Two 5 mm supply wires and a 4 mm bus cable, together 11 mm across, pass along the axis of a robot joint, inside a motor shaft of 19 mm bore that spins at 2420 rpm. They need a guard that turns with the joint's slow output and also carries the output's encoder ring. From the output hub's outer face, the hub's 16.06 mm bore reaches to 19.5 mm, the spinning parts from 20 to 153 mm, and the ring's 16 mm spring clip grips from 154 to 162 mm, where its lip of 14 mm bore stops it. The room is dry; 120 are needed a year.

This is a straight guard with a fixed outside size, so precision tube sawn to length does it: 16 x 1 mm in 304, 162 mm long. Stock tube can be 0.1 mm oversize and would then not enter the hub, so the order limits the outside to 15.95 to 16.00 mm. It needs no coating that could flake or spoil the fit in hub and clip.

The 1 mm wall leaves a 14 mm bore, 3 mm more than the bundle, so the wires can twist as the joint turns. It also matches the ring's lip, so there is no step to rub them. But sawing leaves sharp edges, and the wires twist over the inner one at the hub's outer face, which could cut their insulation. So that edge is rounded to a radius of 0.5 mm, half the wall, and the other edges are deburred. Outside, 1.5 mm remains to the spinning shaft.

The tube is glued into the hub over 19.5 mm and stands free for 142.5 mm. Its own weight bends it by less than 0.01 mm, but the play of up to 0.11 mm in the hub could let its free end lean by 0.11 x 142.5 / 19.5 = 0.8 mm. That would still clear the shaft, but the encoder ring would not run true. So a loose sleeve, 16.05 mm inside and 18.95 mm outside, is slid over the free end into the motor shaft to centre the tube while the glue cures, and is drawn out before the ring goes on. A plastic tube of this wall would be far less stiff.

CAD program (build123d, mm):

```python
"""Large cable tube."""

from collections import namedtuple
from build123d import *

Module = namedtuple("Module", "name d front back cap branch mouth hub lap flange gear output gear_l stator stator_l shaft bearing width brake screw bolt pins count torque peak speed grams")
LARGE = Module("Large", 190, 95, 92, 24, 170, 115, 150, 18, 180, 148, 120, 56, 140, 33, 25, 37, 7, 96, 6, 8, 6, 12, 8, 1050, 120, (4000, 2450, 550, 2150, 630, 700))
CABLE_TUBES = {"Large": 16, "Medium": 16, "Small": 10}
RING_T = 4
EDGE_R = 0.5  # where the wires leave the tube
PLAN = Plane.XY
ELEVATION = Plane.XZ


def outline(corners, plane=PLAN):
    """A sketch through corners (u, v) or (u, v, radius)."""
    with BuildSketch(plane) as sketch:
        Polygon(*[c[:2] for c in corners], align=None)
        for u, v, radius in (c for c in corners if len(c) == 3 and c[2]):
            fillet(sketch.vertices().sort_by_distance((u, v, 0))[0], radius)
    return sketch.sketch


def turned(profile, mode=Mode.ADD):
    """Revolves corners (radius, z) about the z axis."""
    revolve(outline(profile, ELEVATION), Axis.Z, mode=mode)


def stepped(*steps, bore=0, mode=Mode.ADD):
    """A round body from (diameter, from z, to z) steps that follow each other."""
    turned([(bore / 2, steps[0][1]), *((d / 2, z) for d, *ends in steps for z in ends), (bore / 2, steps[-1][2])], mode)


def cut_bar(d, length, bore=0):
    with BuildPart() as bar:
        stepped((d, 0, length), bore=bore)
    return bar.part


Stack = namedtuple("Stack", "face flange shoulder gear stator stator_end wall back_wall brake_end encoder driver end")


def stack(m):
    """Where the parts of a module lie along its axis."""
    face, gear = -m.front, m.gear_l - m.front
    wall = gear + m.stator_l + 9
    back_wall = wall + m.width + 3
    brake_end = back_wall + round(0.22 * m.brake)
    return Stack(face, face + m.screw + 2, face + 3 * m.screw + 2, gear, gear + 3, wall - 6, wall, back_wall, brake_end, brake_end + 2, brake_end + 8, brake_end + 2 + RING_T)


m = LARGE

d = CABLE_TUBES[m.name]

with BuildPart() as tube:
    add(cut_bar(d, m.lap + m.front + stack(m).driver + 7, d - 2))
    # The wires twist over the inner edge at z = 0, the hub's outer face
    fillet(tube.edges().filter_by(GeomType.CIRCLE).group_by(Axis.Z)[0].sort_by(SortBy.RADIUS)[0], EDGE_R)

result = tube.part
```
